Please design the top plate of a delivery drone's centre frame, 200 a year. It closes the frame and carries the avionics. Datum: frame centre, x aft.

Four arm roots lie under it at 45, 135, 225 and 315 degrees. Each has M4 screws 122 and 180 mm out, and 4 mm pins 151 mm out, all 23 mm either side of its axis. One root can load its two pins with 2.0 kN in the plate's plane.

M4 posts: (±168, ±42), (0, ±139). Damper balls, 7 mm necks: (±28, ±36). Mast at (113, 0): three M3 screws from above on a 36 mm circle at 60, 180 and 300 degrees, and a grommet for a 12 mm hole.

Arm plugs 62 to 76 mm out on each diagonal and battery terminals at (±10, ±52) need access from above. Leads rise at the centre and 66 mm out on both axes. The canopy leaves 188 mm in x, 155 mm in y at mid-side, and x + y = 277 mm at the corners.

The plate works in its own plane and every gram flies, so I use flat 2 mm 6061-T6, laser-cut and anodised. Two 4 mm pins bear on 2 × 4 × 2 = 16 mm², so 2.0 kN gives 125 MPa, about half the yield. Their holes are drilled in a jig, because they locate the roots. The M4 screws get 4.5 mm clearance holes, since they only clamp.

The outline is 360 mm long and reaches 157 mm to each side near the corners, where the canopy is wider. At mid-side it draws in to 149 mm. A 36 mm round window lies over each arm plug. A 36 by 20 mm window over each pair of battery terminals runs into the lead slot beside it. The four slots are 50 by 18 mm, and the centre opening is 40 mm square. The mast's screws go into clinch nuts, so nobody has to hold a nut under a closed frame.

CAD program (FreeCAD, mm):

```python
"""Upper plate. x and y count from the frame's centre; z = 0 is the underside, which lies on the arm roots."""

import math
import FreeCAD as App
import Part
from FreeCAD import Vector

ARM_ANGLES = (45, 135, 225, 315)
PLATE = 2  # thickness
CLEAR = {3: 3.4, 4: 4.5, 5: 5.5, 6: 6.6}
CLINCH = {3: (4.2, 6.3, 1.5), 4: (5.4, 7.9, 2), 5: (6.4, 8.7, 2)}  # self-clinching nuts: hole, body, height
UPPER_PLAN = [(180, 55, 10), (157, 111, 8), (111, 157, 8), (45, 149, 20)]
POSTS = [(x, y) for x in (-168, 168) for y in (-42, 42)] + [(0, -139), (0, 139)]
DECK_OPENING = 40
SLOT_AT = 66
SLOT_L = 50
SLOT_W = 18
CABLE_HOLE, PLUG_WINDOW_AT, PLUG_WINDOW = 12, 78, 36  # a window over each arm's plug
TERMINAL_WINDOW = (36, 20)  # and one over each pack's terminals
ROOT_SCREWS = [(r, y) for r in (122, 180) for y in (-23, 23)]
ROOT_PINS, ROOT_PIN = [(151, y) for _, y in ROOT_SCREWS[:2]], (4, 50)  # through both plates: they clock the root and take full thrust, 2 kN a plate, in shear
TERMINAL_Y = 52
TRAY_MOUNTS = [(x, y) for x in (-28, 28) for y in (-36, 36)]
DAMPER_NECK = 7
MAST_X = 113
MAST_PCD = 36
MAST_SCREWS = [(MAST_PCD / 2 * math.cos(math.radians(a)), MAST_PCD / 2 * math.sin(math.radians(a))) for a in (60, 180, 300)]


def outline(corners):
    """A closed face through corners (x, y, radius)."""
    arcs = []
    for i, (x, y, radius) in enumerate(corners):
        corner = Vector(x, y, 0)
        before = (Vector(*corners[i - 1][:2], 0) - corner).normalize()
        after = (Vector(*corners[(i + 1) % len(corners)][:2], 0) - corner).normalize()
        half_angle = before.getAngle(after) / 2
        setback = radius / math.tan(half_angle)
        inward = (before + after).normalize()
        middle = corner + inward * (radius / math.sin(half_angle) - radius)
        arcs.append((corner + before * setback, middle, corner + after * setback))
    edges = []
    for i, (start, middle, end) in enumerate(arcs):
        edges.append(Part.Arc(start, middle, end).toShape())
        edges.append(Part.LineSegment(end, arcs[(i + 1) % len(arcs)][0]).toShape())
    return Part.Face(Part.Wire(edges))


def quartered(quarter):
    """The corners of an outline that is symmetric about both axes."""
    half = quarter + [(-x, y, r) for x, y, r in quarter[::-1]]
    return half + [(x, -y, r) for x, y, r in half[::-1]]


def slot():
    """The slot on +x, which runs along y."""
    r = SLOT_W / 2
    y = SLOT_L / 2 - r
    a, b = Vector(SLOT_AT + r, -y, 0), Vector(SLOT_AT + r, y, 0)
    c, d = Vector(SLOT_AT - r, y, 0), Vector(SLOT_AT - r, -y, 0)
    return Part.Face(Part.Wire([
        Part.LineSegment(a, b).toShape(),
        Part.Arc(b, Vector(SLOT_AT, SLOT_L / 2, 0), c).toShape(),
        Part.LineSegment(c, d).toShape(),
        Part.Arc(d, Vector(SLOT_AT, -SLOT_L / 2, 0), a).toShape(),
    ]))


def holes(spots, d):
    """Cutters for round holes through the plate."""
    return [Part.makeCylinder(d / 2, PLATE, Vector(x, y, 0)) for x, y in spots]


def on_roots(points):
    """Where those points of each root lie on the plates."""
    spots = [App.Rotation(Vector(0, 0, 1), angle).multVec(Vector(r, y, 0)) for angle in ARM_ANGLES for r, y in points]
    return [(p.x, p.y) for p in spots]


up = Vector(0, 0, PLATE)
plate = outline(quartered(UPPER_PLAN)).extrude(up)

cutters = [outline(quartered([(DECK_OPENING / 2, DECK_OPENING / 2, 10)])).extrude(up)]
for angle in (0, 90, 180, 270):
    cutters.append(slot().extrude(up).rotated(Vector(0, 0, 0), Vector(0, 0, 1), angle))
terminal_window = outline(quartered([(TERMINAL_WINDOW[0] / 2, TERMINAL_WINDOW[1] / 2, 6)])).extrude(up)
for y in (-TERMINAL_Y - 2, TERMINAL_Y + 2):
    cutters.append(terminal_window.translated(Vector(0, y, 0)))
cutters += holes(on_roots(ROOT_SCREWS) + POSTS, CLEAR[4])
cutters += holes(on_roots(ROOT_PINS), ROOT_PIN[0])
cutters += holes([(MAST_X, 0)], CABLE_HOLE)
cutters += holes(on_roots([(PLUG_WINDOW_AT, 0)]), PLUG_WINDOW)
cutters += holes(TRAY_MOUNTS, DAMPER_NECK)
cutters += holes([(MAST_X + x, y) for x, y in MAST_SCREWS], CLINCH[3][0])

result = plate.cut(cutters).removeSplitter()
Part.show(result)
```
